Behind the start key of a pool cleaner, a small circuit board must stay dry while the space around it floods to 3 m. Origin: the key's axis, at the level of two bosses under the deck for 2.9 mm screws, at (−24, 15) and (24, −15). The key's rubber cap has a flange 43.1 in diameter and 2 thick. It bears up against the deck at z 10.5 and should be squeezed to 1.6. The board is 36 in diameter, lies with its underside at z 5 and has holes for 2.2 mm screws at x ±13. A round 4 mm cable leaves downward. 20,000 are built each year.

The housing is a round cup that hangs from the two bosses and presses the cap's flange against the deck. Its rim ends at z 8.9, which leaves 1.6 mm for the 2 mm flange, a squeeze of a fifth. That one joint seals both cap and cup.

Two ears carry the screws. A pair of ribs runs along them up the cup's sides, so that the ears do not bend and let the flange go slack.

The floor is 2.2 thick. Over a radius of 19.7 mm, 29 kPa stresses it by less than 3 MPa, so plain ABS is enough. The cup is moulded and parted under its floor.

Inside, two bosses and two short ribs hold the board 5 mm above the floor. The cable leaves through a spout 7 mm long with a 4.8 mm bore. It is potted in there, which seals it and relieves it of pull.

The model, in CadQuery:

```python
"""Key cup. Holds the key's board dry. The origin is on the key's axis, but 214 lower than the brief's: z = 214 here is the level of the two bosses"""

from math import atan2, degrees, hypot, radians, tan
import cadquery as cq

SIDES = (-1, 1)
FINE_DRAFT = 0.6
PILOT = {2.2: 1.7, 2.9: 2.3, 3.5: 2.8, 4.2: 3.3}
CLEAR = {2.2: 2.6, 2.9: 3.3, 3.5: 3.9, 4.2: 4.6}
BOSS = {2.2: 5.0, 2.9: 6.4, 3.5: 7.4, 4.2: 8.4}
POD_D = 38.5
POD_SEAT_Z, POD_EAR_Z, POD_EARS = 224.5, 214, [(-24, 15), (24, -15)]


def peg(d, z0, z1, at=(0, 0)):
    """A round post or hole, d across at z0, that narrows toward z1 by the draft."""
    tall = abs(z1 - z0)
    cone = cq.Solid.makeCone(d / 2, d / 2 - tall * tan(radians(FINE_DRAFT)), tall,
                             cq.Vector(*at, z0), cq.Vector(0, 0, 1 if z1 > z0 else -1))
    return cq.Workplane(obj=cone)


KEY_BOARD_Z = POD_EAR_Z + 5
KEY_HOLES = [(s * 13, 0) for s in SIDES]
CUP_TOP = POD_SEAT_Z - 1.6
CUP_CABLE = (0, 10)

# The cable is potted into the spout, which seals and relieves it; the resin is not drawn
floor, reach = POD_EAR_Z - 2.2, hypot(*POD_EARS[0])
ears_angle = degrees(atan2(POD_EARS[1][1], POD_EARS[1][0]))

gusset = (
    cq.Workplane("XZ")
    .polyline([(-reach - 1.5, floor + 1), (reach + 1.5, floor + 1), (reach + 1.5, POD_EAR_Z + 1),
               (reach - 5, CUP_TOP - 0.8), (5 - reach, CUP_TOP - 0.8), (-reach - 1.5, POD_EAR_Z + 1)])
    .close()
    .extrude(20, both=True)
)
blades = (
    cq.Workplane("XY", origin=(0, 0, floor + 1))
    .pushPoints([(0, s * 4.6) for s in SIDES])
    .rect(80, 1.9)
    .extrude(CUP_TOP - floor - 1, taper=FINE_DRAFT)
    .intersect(gusset)
)
ears = (
    cq.Workplane("XY", origin=(0, 0, floor))
    .rect(2 * reach + 9, 11.6)
    .extrude(POD_EAR_Z - floor)
    .edges("|Z").fillet(4)
    .union(blades)
    .rotate((0, 0, 0), (0, 0, 1), ears_angle)
)
ear_holes = (
    cq.Workplane("XY", origin=(0, 0, floor))
    .pushPoints(POD_EARS)
    .circle(CLEAR[2.9] / 2)
    .extrude(POD_EAR_Z - floor)
)

cup = (
    peg(POD_D + 5.6, floor, CUP_TOP)
    .union(ears)
    .union(peg(8.6, floor, floor - 7, CUP_CABLE))
    .cut(peg(POD_D + 1, CUP_TOP, POD_EAR_Z))
    .cut(peg(4.8, floor - 7, POD_EAR_Z, CUP_CABLE))
    .cut(ear_holes)
)

# under the board's rim
rim_ribs = (
    cq.Workplane("XY", origin=(0, 0, POD_EAR_Z - 1))
    .pushPoints([(0, s * 18.25) for s in SIDES])
    .rect(1.8, 4.5)
    .extrude(KEY_BOARD_Z - POD_EAR_Z + 1, taper=FINE_DRAFT)
)
cup = cup.union(rim_ribs)

for p in KEY_HOLES:
    cup = cup.union(peg(BOSS[2.2], POD_EAR_Z - 1, KEY_BOARD_Z, p))
pilots = (
    cq.Workplane("XY", origin=(0, 0, KEY_BOARD_Z - 5.6))
    .pushPoints(KEY_HOLES)
    .circle(PILOT[2.2] / 2)
    .extrude(5.6)
)

result = cup.cut(pilots)
```
